An oil cylinder that balances a robot's arm hangs from an eye at its rear, and this piece joins the two. The eye has an M27 x 2 thread that takes 27 mm of screw, in a hole 41 mm deep down to the eye's bearing, and a flat end face to tighten against. The cylinder's barrel is a steel tube of 70 mm outside and 57 mm inside diameter, to which this piece is welded for good. Its end stands 8 mm from the eye's face. A 6 mm breather hole comes through the barrel wall 11 mm from that end and must stay open. This side of the piston is dry. The pull is up to 38 kN in service and 51 kN when the oil's bursting disc opens at 350 bar. Fifty a year.

All the pull passes from a weld into a thread, so the piece is solid S355, which welds to the barrel without special care. It is turned and threaded in one go.

The thread is 27 mm long and ends in a relief 23.5 mm across and 5 mm long, so the shoulder pulls up flat on the eye. That relief is the weakest section: 51,000 / 434 = 118 MPa with the disc at its limit, just over a third of the steel's yield.

The shoulder is a disc 70 mm across and 8 mm thick, flush with the barrel for the weld. Its edge on the barrel's side has a bevel of 5 mm x 45 degrees; a weld that fills it 5 mm deep carries 51,000 / 1,021 = 50 MPa. If the disc met the barrel's end square and closed, with no groove, nothing would assure the weld's depth, and at 2 mm deep the weld would be no stronger than the relief. A 56.9 mm spigot centres the barrel before welding. It is 7 mm long and so stops 1 mm short of the breather hole. There is no seal, as no oil reaches this end.

The part in CadQuery (millimetres):

```python
"""Barrel plug. z = 0 is the thread's free end; the eye's face lies at z = 32 and the barrel's end at z = 40."""

import cadquery as cq

LEAD_IN = 0.5

plug = (
    cq.Workplane("XZ")
    .polyline([
        (0, 0),
        (27 / 2 - LEAD_IN, 0), (27 / 2, LEAD_IN), (27 / 2, 27),
        (23.5 / 2, 27), (23.5 / 2, 32),
        (70 / 2, 32), (70 / 2, 40 - 5), (60 / 2, 40),  # the disc is bevelled for the weld to the barrel
        (56.9 / 2, 40), (56.9 / 2, 47 - LEAD_IN), (56.9 / 2 - LEAD_IN, 47),
        (0, 47),
    ])
    .close()
    .revolve(360, (0, 0), (0, 1))
)

result = plug
```
